Inside an underwater vehicle's tube, of 124 mm bore, this tray covers the front battery boxes and carries a controller, a computer and half of a blind-mating connector. Distances count back from the connector's seat, heights from the tube's axis. The boxes' tops lie at 13.5 mm, with screw holes for 2.9 mm screws at 17.6, 125.6 and 161 mm, 52.5 mm either side; the boxes' position varies by ±1.5 mm, but the seat's may not. The 25-pole D-sub is centred at 36 mm height, with screws 47 mm apart; two 6 mm guide pins, tapered to 2 mm tips, enter 32.5 mm either side of it, up to 4 mm off line. Mating pushes with 80 N. The controller's holes are 70 × 60 mm, centred at 190 mm; the computer's are 58 × 49 mm, centred at 42 mm. Battery leads rise at 72 and 215 mm, 43 mm to starboard, and a reed switch's lead with its plug at 190 mm, 52 mm to port. Ten a year.

Deck, board posts and connector bridge have to keep their places to each other, so they are one print in PA12, which also insulates.

The deck is 3 mm thick and 115 mm wide. Ribs along its edges rise 3 mm more; their corners lie 60.7 mm from the axis, inside the tube's 62 mm. Eight posts hold the boards 6.5 mm up, two slots pass the battery leads, and a third passes the reed switch's.

The six screw holes are slots with 3 mm of travel. The seat is set by gauge and the screws are tightened afterwards, whatever the boxes' length.

The bridge is 9 mm deep and 18 mm high, on two 5 mm posts with 25 mm gussets. Above and below the connector's window, a bar of 3.2 × 9 mm remains. The mating force bends them with 40 N × 12.5 mm / 86 mm³ = 6 MPa.

The pins' bores are 6.3 mm, with funnels 10.5 mm wide at the mouth. These catch the 2 mm tips up to (10.5 − 2) / 2 = 4.25 mm off line.

The part in CadQuery (millimetres):

```python
"""Fore tray.

The part's origin is the middle of its aft edge, on the deck's underside: 233 mm behind the connector's seat and 13.5 mm above the tube's axis.
x runs forward, y to port, z up. The constants count x along the vehicle, where the seat lies at 772, and heights from the tube's axis.
"""

import cadquery as cq

TUBE_X = (319, 795)
PLUG_L = 22
MOUTH_X = (TUBE_X[0] + PLUG_L, TUBE_X[1] - PLUG_L)
LEAD_Y = -43
BOX_L = 143.4
BOX_SCREW_X = 54
BOX_SCREW_Y = 52.5
BOX_X = [(MOUTH_X[0] + MOUTH_X[1]) / 2 + k * BOX_L for k in (-1, 0, 1)]
DECK_Z, DECK_T, DECK_W, POST_H, TRAY_X = 13.5, 3, 115, 6.5, ((345, 537), (539, 772))
TRAY_SLOT = 3  # the fore tray slides on its screws: its bridge is set by gauge, whatever the length of the boxes
BOARD_HOLE = 3.2
POWER_X = 472
POWER_HOLES = [(x, y) for x in (-60, 0, 60) for y in (33, -33)]
CONTROL_X = 582
CONTROL_HOLES = [(x, y) for x in (-35, 35) for y in (30, -30)]
COMPUTER_X, COMPUTER_HOLES = 720, [(x, y) for x in (39, -19) for y in (24.5, -24.5)]  # Raspberry Pi pattern, 58 x 49; its sockets face aft
MODEM_X, MODEM_HOLES = 383, [(x, y) for x in (-16, 16) for y in (26, -26)]
REED_LEAD = (582, 52)
DOCK_X = (772, 781)
DOCK_Z = 36
DOCK_HOLES = 47.04
DOCK_WINDOW = (42.6, 11.6)
GUIDE_D = 6
GUIDE_Y = 32.5
GUIDE_PLAY = 0.15
FUNNEL = (10.5, 4)
BRIDGE_T = 9
BRIDGE_H = 18
BRIDGE_POST_Y = (36, 41)
GUSSET_L = 25

SIDES = (1, -1)
TRAY_SCREWS = [(x + i * BOX_SCREW_X, j * BOX_SCREW_Y) for x in BOX_X for i in (-1, 1) for j in SIDES]
M3_POSTS = [(x0 + x, y) for x0, holes in ((POWER_X, POWER_HOLES), (CONTROL_X, CONTROL_HOLES)) for x, y in holes]
M2_POSTS = [(x0 + x, y) for x0, holes in ((MODEM_X, MODEM_HOLES), (COMPUTER_X, COMPUTER_HOLES)) for x, y in holes]
GUIDES = [(side * GUIDE_Y, 0) for side in SIDES]
DOCK_SCREWS = [(side * DOCK_HOLES / 2, 0) for side in SIDES]


def tray(x0, x1, slide=0):
    """A deck that closes the battery boxes, with posts for the boards; its origin is at its aft edge."""
    def own(spots):
        return [(x - x0, y) for x, y in spots if x0 < x < x1]

    deck = cq.Workplane("XY").box(x1 - x0, DECK_W, DECK_T, centered=(False, True, False)).edges("|Z").fillet(4)
    windows = own([(POWER_X - 32, 0), (POWER_X + 32, 0), (CONTROL_X, 0), (COMPUTER_X + 10, 0), (MODEM_X, 0)])
    deck = deck.cut(cq.Workplane("XY").pushPoints(windows).rect(36, 36).extrude(DECK_T).edges("|Z").fillet(6))
    # the packs' leads and plugs pass here
    deck = deck.cut(cq.Workplane("XY").pushPoints(own([(x, LEAD_Y) for x in BOX_X])).slot2D(18, 8).extrude(DECK_T))
    screws = cq.Workplane("XY").pushPoints(own(TRAY_SCREWS))
    screws = screws.slot2D(slide + BOARD_HOLE, BOARD_HOLE) if slide else screws.circle(BOARD_HOLE / 2)
    deck = deck.cut(screws.extrude(DECK_T))
    for side in SIDES:  # edge ribs
        rib = cq.Workplane("XY").box(x1 - x0 - 8, 2, DECK_T + 3, centered=(False, True, False))
        deck = deck.union(rib.translate((4, side * (DECK_W / 2 - 1), 0)))
    for spots, post_d, pilot in ((M3_POSTS, 7, 2.3), (M2_POSTS, 5.5, 1.7)):
        tops = cq.Workplane("XY", origin=(0, 0, DECK_T + POST_H))
        deck = deck.union(tops.pushPoints(own(spots)).circle(post_d / 2).extrude(-POST_H))
        deck = deck.cut(tops.pushPoints(own(spots)).circle(pilot / 2).extrude(-(POST_H + 2)))
    return deck


def d_outline(length, height, corner):
    """The D of a D-sub: its sides lean by 10 degrees."""
    return cq.Sketch().trapezoid(length + corner * 0.38, height, 80).vertices().fillet(corner).reset()


inner, outer = BRIDGE_POST_Y
front, seat_z = DOCK_X[0] - TRAY_X[1][0], DOCK_Z - DECK_Z
top = seat_z + BRIDGE_H / 2
seat = cq.Workplane("YZ", origin=(front, 0, seat_z))

deck = tray(*TRAY_X[1], TRAY_SLOT)
# bridge for the dock, on two posts with gussets
deck = deck.union(seat.rect(2 * outer, BRIDGE_H).extrude(-BRIDGE_T))
for side in SIDES:
    deck = deck.union(
        cq.Workplane("XZ", origin=(0, side * (inner + outer) / 2, 0))
        .polyline([(front, DECK_T), (front, top), (front - BRIDGE_T, top), (front - BRIDGE_T - GUSSET_L, DECK_T)])
        .close()
        .extrude((outer - inner) / 2, both=True)
    )

# Panel cut-out of a 25-pole D-sub, and pilot holes for its screws.
deck = deck.cut(seat.placeSketch(d_outline(*DOCK_WINDOW, 2)).extrude(-BRIDGE_T))
deck = deck.cut(seat.pushPoints(DOCK_SCREWS).circle(1.15).extrude(-BRIDGE_T))

deck = deck.cut(seat.pushPoints(GUIDES).circle(GUIDE_D / 2 + GUIDE_PLAY).extrude(-BRIDGE_T))
for y, z in GUIDES:
    funnel = cq.Solid.makeCone(
        FUNNEL[0] / 2, GUIDE_D / 2 + GUIDE_PLAY, FUNNEL[1],
        pnt=cq.Vector(front, y, seat_z + z), dir=cq.Vector(-1, 0, 0),
    )
    deck = deck.cut(cq.Workplane(obj=funnel))

# the reed switch's lead and plug pass here
deck = deck.cut(
    cq.Workplane("XY").center(REED_LEAD[0] - TRAY_X[1][0], REED_LEAD[1]).slot2D(11, 5).extrude(DECK_T)
)

result = deck
```
